Six plug-in modules slide over this part, which must catch each by a wedge-shaped post (2.65 wide, 2.6 long, 0.65 to 0.75 mm high, straight face 2.5 mm behind the mouth), hold it at 90 N and free it when a slider pushes down on a width of 5.1 mm at most. From the mouth, mid-plane and board top, the modules run 0.5 mm up, centred at ±7.125, ±21.375 and ±35.625; the housing's 0.25 mm side walls have outer faces at ±42.875, with outward lances 1.5 mm wide, 15.4 and 23.8 back and 1.9 up, pins 17.3 and 27.3 back, and tenons 3 mm long and 0.15 deep, 3.0 back, to be welded into this part's edges, while 0.25 mm partitions have pins 12.3 and 22.3 and tabs 3.0, 17.3 and 26.3 back. The board starts 10 mm back, connectors stand from 38.4, and a bezel edge crosses 0.225 below board level, 4.2 to 5.2 back; 200,000 are needed a year, earthed to the board.

The catch must spring down by 1.85 mm or more, so I stamp the whole floor from 0.25 mm phosphor bronze in spring temper, nickel-plated. Each catch is a 5.1 mm tongue rooted 12 mm back and rising at 7 degrees, with a sloping lip to lead the module in. Half the length would mean four times the root stress.

A triangular window takes the post. The necks beside it are 0.67 mm wide, so 90 N gives 90 / (2 × 0.67 × 0.25) = 269 MPa on average, against a yield of 650. A pressed rib behind each root stands on the board, 0.25 mm below, and stiffens the sheet.

Flanges turn up outside the walls at 0.5 mm inside radius, twice the thickness, and their windows snap over the lances. Slots clear the pins and take the partitions' tabs. It ends 30.2 mm back, short of the connectors, in thirty fingers that the board presses back by 0.23 mm.

The model, in FreeCAD:

```python
"""Floor."""

import FreeCAD as App
import Part
from FreeCAD import Vector
from math import cos, radians, sin, tan

PORTS = 6
PORT_W = 14
PORT_H = 8.95
T, BEND_R, CORNER = 0.25, 0.2, 0.15  # sheet, inside radius of the partitions' folded tabs, radius of punched corners
PLAY, MARGIN = 0.05, 0.2  # beside a tab, where its slot sets the port's width; at its ends, and wherever a catch must drop in
PITCH = PORT_W + T
HALF = (PORTS * PITCH + T) / 2  # outer face of a side wall
PORT_Y = [(i - (PORTS - 1) / 2) * PITCH for i in range(PORTS)]
DIVIDER_Y = [y + PITCH / 2 for y in PORT_Y[:-1]]
STANDOFF = 0.25  # underside of the floor
FLOOR = STANDOFF + T
CEILING = FLOOR + PORT_H
MID = (FLOOR + CEILING) / 2
PIN_PITCH = 10
SHOULDER_W = 2
WALL_PINS = [17.3 + i * PIN_PITCH for i in range(4)]
DIVIDER_PINS = sorted([x - PIN_PITCH / 2 for x in WALL_PINS] + WALL_PINS[2:])
CATCH_X = (15.4, 23.8)
CATCH_Z = 1.9
CATCH_W = 1.5
CATCH_L = 0.8
FLANGE_R, TONGUE_R = 0.5, 0.75  # inside radii across and along the grain
FLOOR_L, FLANGE_X, FLANGE_TOP, STEP_X, STEP_TOP = 30.2, 10, 3.1, 13, 2.3
LAP = 0.15  # box joint at the mouth, welded round: the floor reaches so far under each wall, and the wall's tenon so far into the floor
RIB_X, RIB_L, RIB_W, RIB_R = 17.1, 8, 2, 0.5  # stands on the board and stiffens the floor behind each tongue
CATCH_WINDOW_Z, CATCH_WINDOW = CATCH_Z + MARGIN / 2, (CATCH_W + 2 * MARGIN, CATCH_L + MARGIN)
PIN_SLOT_L, CUT_Y, CUT_L = SHOULDER_W + 2 * MARGIN, HALF - FLANGE_R - T, 2 * T  # slots for the wall's pins and a relief cut through the flange's bend
COMB_X, COMB_COUNT, COMB_PITCH, COMB_ROOT, COMB_TIP, COMB_DIP = 24.2, 5, 2.4, 2, 1.1, 5  # fingers that the board presses back by 0.23
TONGUE_W, NOTCH_W, CREST_X, TONGUE_RISE, LIP_L, LIP_DIP = 5.1, 6.5, 1.1, 7, 1.9, 50  # the crest stands 1.3 over the floor, the lip's edge just under the floor
ROOT_X = 12
SLOT_END = 12.6
SLOT_R = 0.3
LATCH_WINDOW = [(2.2, -2.1, 0.3), (5.8, 0, 0.3), (2.2, 2.1, 0.3)]  # takes a post that is 0.35 off centre; round corners
TAB_W = 1.5
ROOF_TABS = (17.3, 26.3, 35.3)
TENON_X, TENON_L = 3, 3  # the partitions' front tabs and the walls' tenons, which hold the front edge
FLOOR_TABS = ROOF_TABS[:2]
TENON_SLOT = (TENON_X, 0, TENON_L + 2 * MARGIN, T + 2 * PLAY)
FOLD_SLOT = ((BEND_R - PLAY) / 2, TAB_W + 2 * MARGIN, T + BEND_R + PLAY)
FLOOR_SLOTS = [TENON_SLOT, *[(x, *FOLD_SLOT) for x in FLOOR_TABS], *[(x, 0, PIN_SLOT_L, T + 2 * PLAY) for x in DIVIDER_PINS[:2]]]
X, Y, Z = Vector(1, 0, 0), Vector(0, 1, 0), Vector(0, 0, 1)


def outline(corners, u_axis=X, v_axis=Y):
    """Makes a face with corners (u, v) or (u, v, radius)."""
    spots = [u_axis * c[0] + v_axis * c[1] for c in corners]
    pieces = []
    for i, (spot, corner) in enumerate(zip(spots, corners)):
        if not corner[2:]:
            pieces.append([spot])
            continue
        radius = corner[2]
        back = (spots[i - 1] - spot).normalize()
        ahead = (spots[(i + 1) % len(spots)] - spot).normalize()
        half = back.getAngle(ahead) / 2
        reach = radius / tan(half)
        middle = spot + (back + ahead).normalize() * (radius / sin(half) - radius)
        pieces.append([spot + back * reach, middle, spot + ahead * reach])
    edges = []
    start = pieces[-1][-1]
    for piece in pieces:
        edges.append(Part.LineSegment(start, piece[0]).toShape())
        if piece[1:]:
            edges.append(Part.Arc(*piece).toShape())
        start = piece[-1]
    return Part.Face(Part.Wire(edges))


def bent(path, r=BEND_R):
    """The corners of a strip's section along its middle line, with bends of inside radius r."""
    points = [Vector(*p, 0) for p in path]
    runs = [(b - a).normalize() for a, b in zip(points, points[1:])]
    left, right = [], []
    for p, a, b in zip(points, runs[:1] + runs, runs + runs[-1:]):
        mitre = Z.cross(a + b) * (T / 2 / (1 + a.dot(b)))
        if a == b:  # an end
            radii = (), ()
        elif a.cross(b).z > 0:
            radii = (r,), (r + T,)
        else:
            radii = (r + T,), (r,)
        left.append((p.x + mitre.x, p.y + mitre.y, *radii[0]))
        right.append((p.x - mitre.x, p.y - mitre.y, *radii[1]))
    return left + right[::-1]


def walk(start, runs):
    """A path from start through runs (length, direction in degrees)."""
    path = [start]
    for length, angle in runs:
        path.append((path[-1][0] + length * cos(radians(angle)), path[-1][1] + length * sin(radians(angle))))
    return path


def tab(at, width, root, tip, *radius):
    """The corners of a tab or notch on an edge that runs along +u."""
    return [(at - width / 2, root), (at - width / 2, tip, *radius), (at + width / 2, tip, *radius), (at + width / 2, root)]


def both_sides(corners):
    """Closes one side's corners with their mirror image across the u axis."""
    return [*corners, *[(u, -v, *radius) for u, v, *radius in corners[::-1]]]


def extrude_both(face, reach):
    """Extrudes a face by the vector reach and as far the other way."""
    return face.translated(reach * -1).extrude(reach * 2)


def block(x, y, length, width, height):
    """A box that stands on z = 0, centred on (x, y)."""
    return Part.makeBox(length, width, height, Vector(x - length / 2, y - width / 2, 0))


def copies(part, points):
    """Copies of a part at these points."""
    return [part.translated(Vector(*p)) for p in points]


RAISED = FLOOR + FLANGE_R
TONGUE_PATH = walk((ROOT_X + T, FLOOR - T / 2), [(T, 180), (ROOT_X - CREST_X, 180 - TONGUE_RISE), (LIP_L, 180 + LIP_DIP)])
TONGUE_SLOT = [(0, NOTCH_W / 2), (SLOT_END, NOTCH_W / 2, SLOT_R), (SLOT_END, TONGUE_W / 2, SLOT_R)]  # one side, to its round end
COMB_PATH = walk((COMB_X, FLOOR - T / 2), [(2 * T, 0), (FLOOR_L - COMB_X - 2 * T, -COMB_DIP)])
COMB_Y = [(i - (COMB_COUNT - 1) / 2) * COMB_PITCH for i in range(COMB_COUNT)]
COMB_W = (COMB_COUNT + 1) * COMB_PITCH - COMB_ROOT
COMB_FINGER = [(COMB_X, -COMB_ROOT / 2), (FLOOR_L, -COMB_TIP / 2, 0.4), (FLOOR_L, COMB_TIP / 2, 0.4), (COMB_X, COMB_ROOT / 2)]
NOSE_HALF = HALF - T + LAP
NOSE_EDGE = [(0, NOSE_HALF), *tab(TENON_X, TENON_L + 2 * MARGIN, NOSE_HALF, HALF - T),  # one side, to the relief before the flange
             (FLANGE_X - CUT_L, NOSE_HALF), (FLANGE_X - CUT_L, CUT_Y), (FLANGE_X, CUT_Y)]
FLANGE_EDGE = [(FLANGE_X, STEP_TOP, CORNER), (STEP_X, STEP_TOP, 0.4), (STEP_X, FLANGE_TOP, 0.3), (FLOOR_L, FLANGE_TOP, CORNER)]

side, level = HALF + T / 2, FLOOR - T / 2
tongue = extrude_both(outline(bent(TONGUE_PATH, r=TONGUE_R), X, Z), Y * (TONGUE_W / 2))
tongue = tongue.cut(extrude_both(outline(LATCH_WINDOW), Z * MID))
notch = outline(both_sides([(ROOT_X + T, TONGUE_W / 2), *TONGUE_SLOT[::-1]])).extrude(Z * RAISED)
finger = extrude_both(outline(bent(COMB_PATH, r=TONGUE_R), X, Z), Y * COMB_ROOT)
finger = finger.common(extrude_both(outline(COMB_FINGER), Z * MID))
rib = block(0, 0, RIB_L + 2 * STANDOFF, RIB_W + 2 * STANDOFF, FLOOR)
rib = rib.makeFillet(RIB_R + STANDOFF, [e for e in rib.Edges if e.BoundBox.ZLength > FLOOR / 2])
rib = rib.makeChamfer(STANDOFF, [e for e in rib.Edges if e.BoundBox.ZMax < FLOOR / 2])

# channel
channel = outline(
    bent([(-side, FLANGE_TOP), (-side, level), (side, level), (side, FLANGE_TOP)], r=FLANGE_R), Y, Z
).translated(X * FLANGE_X).extrude(X * (FLOOR_L - FLANGE_X))
# outline and windows of the flanges
flanges = extrude_both(
    outline([(FLOOR_L, -T), *FLANGE_EDGE[::-1], (FLANGE_X, -T)], X, Z), Y * (HALF + T)
)
window_l, window_h = CATCH_WINDOW
flanges = flanges.cut([
    Part.makeBox(window_l, 2 * (HALF + T), window_h, Vector(x - window_l / 2, -HALF - T, CATCH_WINDOW_Z - window_h / 2))
    for x in CATCH_X
])
# nose
nose = outline(both_sides(NOSE_EDGE)).translated(Z * STANDOFF).extrude(Z * T)
floor = channel.common(flanges).fuse(nose).removeSplitter()

comb = [block((COMB_X + FLOOR_L) / 2, y, FLOOR_L - COMB_X, COMB_W, RAISED) for y in PORT_Y]
wall_slots = [
    block(x, s * HALF, PIN_SLOT_L, 2 * (HALF - CUT_Y), RAISED) for x in WALL_PINS[:2] for s in (-1, 1)
]
floor = floor.cut(copies(notch, [(0, y, 0) for y in PORT_Y])).cut(comb).cut(wall_slots)
for u, v, length, width in FLOOR_SLOTS:
    floor = floor.cut([block(u, y + v, length, width, RAISED) for y in DIVIDER_Y])

floor = (
    floor.fuse(copies(tongue, [(0, y, 0) for y in PORT_Y]))
    .fuse(copies(finger, [(0, y + v, 0) for y in PORT_Y for v in COMB_Y]))
    .fuse(copies(rib, [(RIB_X, y, 0) for y in PORT_Y]))
    .cut(copies(rib, [(RIB_X, y, STANDOFF) for y in PORT_Y]))
    .removeSplitter()
)

result = floor
Part.show(result)
```
